- Keeps a toy whale's motors, cell and board dry in its flooded head, and houses the spout pump (0.1 bar). Fresh water, 0.5 m deep.
- Datum, mm: x from nose, y from midline, z from keel.
- Propeller motor holders: 9.0 spigots, shoulders at (85.3, ±7.6, 11.4), shafts aft.
- Pump motor holder: 9.0 spigot, shoulder at (32.5, 0, 17.8), shaft down; 10.4 fan at z 8.4 to 10.9.
- Intake cover: a strainer that closes the pump's chamber at z 8, pressed on from below; its lip reaches 1.4 up the chamber's outside, 13.1 across at the fan, and grips the lowest 1.0.
- Spout: x 40, z 35, through a 4.4 hole.
- Charging socket: 4.5 body at (71, 0), face z 5.3; a plug seals a 6.4 bore below it.
- Contacts: 2.0 shanks at (63, ±8.8).
- Cell: 20 x 12 x 6 at x 56.3. Board: underside z 18.2, 2.0 holes at (58, ±9).
- Lid: edge at z 19, x 26.7 to 78.8, 26.8 wide aft.
- Jaw: carries the floor at z 5.3, and locates the box by 4.3 holes round the contacts' bosses. Hull: 30 wide at z 19.
- 100,000 a year.

Every joint between pump and nozzle would be a leak under pressure, so chamber, riser and nozzle are moulded in one piece with the tub. The ABS wall is 1.1 mm. The mould parts under the deck, and a pin in the cavity forms the riser's channel, 2.0 mm at its foot and 1.3 mm at the nozzle.

The pump's chamber hangs below the deck. It is 5.6 mm in radius, almost 0.4 mm clear of the fan, and narrows to 2 mm under the riser. At the stern, two tubes 6.5 mm long carry the propeller motors' holders; a rear slide forms them.

A fence 1.1 mm high on the deck leaves 0.1 mm round the lid for cement. The lower edges slope at 45 degrees to fit a round belly. Bosses carry the contacts down toward the water, and a well does the same for the charging opening. Ribs beside the cell keep it off the contacts. Two posts with pins and a rear rest hold the board.

CAD program (CadQuery, mm):

```python
"""Dry box."""

import math
import cadquery as cq

CORE_DRAFT = 0.6  # ribs, bosses and bores
GLUE_GAP = 0.1
NOZZLE_X, NOZZLE_TOP, NOZZLE_D, NOZZLE_BORE = 40, 35, 4, 1.3
RIB_T = 1.0
BOX_WALL = 1.1
BAY = [(44.5, 7.8), (50.7, 7.8), (55.2, 13.4), (78.8, 13.4)]  # half of its plan
BAY_REAR = BAY[-1][0]
BOX_FLOOR = 5.3
DECK_Z = 17.8
DECK_T = 1.2
BILGE_HALF = 11
FENCE_T, FENCE_H = 0.9, 1.1
PUMP_X, PUMP_BAY_R = 32.5, 5.8
VOLUTE_R, VOLUTE_TAIL_R, VOLUTE_WALL, VOLUTE_Z = 5.6, 2, 0.95, 8
RISER_BORE = 2
CHARGE_X, WELL_D, WELL_BORE, WELL_Z = 71, 8.6, 6.4, 2.6
JACK_D = 4.5
CONTACT_X, CONTACT_Y, CONTACT_BOSS_D, CONTACT_BOSS_Z = 63, 8.8, 4, 2.2
CONTACT_D = 2
CELL = (20, 12, 6)
BOARD_Z = 18.2
BOARD_T = 0.8
POST_AT = (58, 9)
POST_D = 3.2
POST_PIN_D = 1.7
POD_D = 9
STERN_TUBE_D, STERN_TUBE_L = 11.2, 6.5
PROP_Y, PROP_Z = 7.6, 11.4


def mirrored(half):
    return [*half, *((x, -y) for x, y in reversed(half))]


def extrude_from(outline, z, amount, taper=0):
    near = outline.translate(cq.Vector(0, 0, z))
    if not taper:
        return cq.Workplane(obj=cq.Solid.extrudeLinear(near, [], cq.Vector(0, 0, amount)))
    inset = abs(amount) * math.tan(math.radians(taper))
    far = outline.offset2D(-inset, "intersection")[0].translate(cq.Vector(0, 0, z + amount))
    return cq.Workplane(obj=cq.Solid.makeLoft([near, far]))


def post(x, y, tip, root, d):
    """A drafted boss of diameter d at its tip; a negative d is a bore of that size at its floor."""
    grow = abs(root - tip) * math.tan(math.radians(CORE_DRAFT))
    return cq.Solid.makeCone(abs(d) / 2, abs(d) / 2 + grow, abs(root - tip), cq.Vector(x, y, tip), cq.Vector(0, 0, root - tip))


def teardrop(x, first, second, length):
    """Two circles along X and their common tangents."""
    sin = (first - second) / length
    cos = math.sqrt(1 - sin * sin)
    return (
        cq.Workplane(origin=(x, 0, 0))
        .moveTo(first * sin, first * cos)
        .threePointArc((-first, 0), (first * sin, -first * cos))
        .lineTo(length + second * sin, -second * cos)
        .threePointArc((length + second, 0), (length + second * sin, second * cos))
        .close()
        .val()
    )


def bay_outline(grow=0, past=0):
    points = mirrored([*BAY[:-1], (BAY_REAR + past, BAY[-1][1])])[::-1]
    plan = cq.Wire.makePolygon([cq.Vector(x, y, 0) for x, y in points], close=True)
    if grow:
        plan = plan.offset2D(grow, "intersection")[0]
    return plan.fillet2D(1.6 + grow, plan.Vertices())


def lid_outline(grow):
    side = mirrored([(PUMP_X, PUMP_BAY_R), *BAY])[::-1]
    plan = cq.Workplane().polyline(side).threePointArc((PUMP_X - PUMP_BAY_R, 0), side[0]).close().val()
    plan = plan.offset2D(grow, "intersection")[0]
    return plan.fillet2D(1.6 + grow, [v for v in plan.Vertices() if v.X > BAY[1][0] - 2])


def bilge(wall=0):
    """Trims the box to the belly: a flat floor, and 45 degree slopes."""
    z, half = BOX_FLOOR + wall, BILGE_HALF - wall * math.tan(math.radians(22.5))
    return (
        cq.Workplane("YZ")
        .polyline([(-half, z), (half, z), (half + 20, z + 20), (-half - 20, z + 20)])
        .close()
        .extrude(BAY_REAR)
    )


def bay_room(wall):
    return extrude_from(bay_outline(-wall), DECK_Z + DECK_T, -16, CORE_DRAFT).intersect(bilge(wall))


def volute(grow=0):
    return teardrop(PUMP_X, VOLUTE_R + grow, VOLUTE_TAIL_R + grow, NOZZLE_X - PUMP_X)


deck, floor = DECK_Z + DECK_T, BOX_FLOOR + BOX_WALL
tub = extrude_from(bay_outline(past=3), deck, -16, CORE_DRAFT).intersect(bilge())
for side in (1, -1):  # stern tubes, which carry the drive pods
    tub = tub.union(
        cq.Solid.makeCone(
            STERN_TUBE_D / 2,
            STERN_TUBE_D / 2 - STERN_TUBE_L * math.tan(math.radians(CORE_DRAFT)),
            STERN_TUBE_L,
            cq.Vector(BAY_REAR, side * PROP_Y, PROP_Z),
            cq.Vector(1, 0, 0),
        )
    )
tub = (
    tub.union(extrude_from(lid_outline(FENCE_T + GLUE_GAP), DECK_Z, DECK_T + FENCE_H))
    .cut(extrude_from(lid_outline(GLUE_GAP), deck, FENCE_H))
    .cut(bay_room(BOX_WALL))
    .union(extrude_from(volute(VOLUTE_WALL), VOLUTE_Z, DECK_Z - VOLUTE_Z, -CORE_DRAFT))
    .cut(extrude_from(volute(), VOLUTE_Z, DECK_Z - VOLUTE_Z, CORE_DRAFT))
    .union(post(NOZZLE_X, 0, NOZZLE_TOP, deck, NOZZLE_D - 0.1))
)
tub = tub.faces(">Z").edges().chamfer(0.4)

# water channel and nozzle
taper = (NOZZLE_TOP - 2 - DECK_Z) * math.tan(math.radians(CORE_DRAFT))
half = [(0, DECK_Z), (RISER_BORE / 2, DECK_Z), (RISER_BORE / 2 - taper, NOZZLE_TOP - 2), (NOZZLE_BORE / 2, NOZZLE_TOP - 1.2), (NOZZLE_BORE / 2, NOZZLE_TOP), (0, NOZZLE_TOP)]
tub = tub.cut(cq.Workplane("XZ", origin=(NOZZLE_X, 0, 0)).polyline(half).close().revolve(360, (0, 0), (0, 1)))

tub = tub.union(post(CHARGE_X, 0, WELL_Z, BOX_FLOOR, WELL_D))
for side in (1, -1):
    tub = (
        tub.union(post(CONTACT_X, side * CONTACT_Y, CONTACT_BOSS_Z, BOX_FLOOR, CONTACT_BOSS_D))
        .union(bay_room(BOX_WALL / 2).intersect(cq.Workplane(obj=post(POST_AT[0], side * POST_AT[1], BOARD_Z, floor - 0.5, POST_D))))
        .union(cq.Solid.makeCone(POST_PIN_D / 2, POST_PIN_D / 2 - 0.1, BOARD_T + 0.8, cq.Vector(POST_AT[0], side * POST_AT[1], BOARD_Z), cq.Vector(0, 0, 1)))
    )

# third rest of the board
rest = cq.Workplane().center(BAY_REAR - 1.9, 0).rect(2.6, RIB_T).val()
tub = tub.union(extrude_from(rest, BOARD_Z, floor - BOARD_Z, -CORE_DRAFT))

# locate the cell, and keep it off the contacts
tub = tub.union(
    cq.Workplane(origin=(0, 0, floor))
    .pushPoints([(CONTACT_X, side * (CELL[1] / 2 + 0.65)) for side in (1, -1)])
    .rect(5, RIB_T - 0.05)
    .extrude(3.5, taper=CORE_DRAFT)
)

tub = tub.cut(cq.Workplane(origin=(CHARGE_X, 0, WELL_Z)).circle(WELL_BORE / 2).extrude(BOX_FLOOR - WELL_Z))
tub = tub.cut(cq.Workplane(obj=post(CHARGE_X, 0, CONTACT_BOSS_Z, floor, -(JACK_D + 2 * GLUE_GAP))))
for side in (1, -1):
    tub = tub.cut(cq.Workplane(obj=post(CONTACT_X, side * CONTACT_Y, CONTACT_BOSS_Z, floor, -(CONTACT_D + GLUE_GAP))))
tub = tub.cut(cq.Workplane(origin=(PUMP_X, 0, DECK_Z)).circle(POD_D / 2 + GLUE_GAP).extrude(DECK_T))
for side in (1, -1):
    pod_hole = cq.Solid.makeCone(POD_D / 2 + GLUE_GAP, POD_D / 2, STERN_TUBE_L + 1.6, cq.Vector(BAY_REAR + STERN_TUBE_L, side * PROP_Y, PROP_Z), cq.Vector(-1, 0, 0))
    tub = tub.cut(cq.Workplane(obj=pod_hole))

result = tub
```
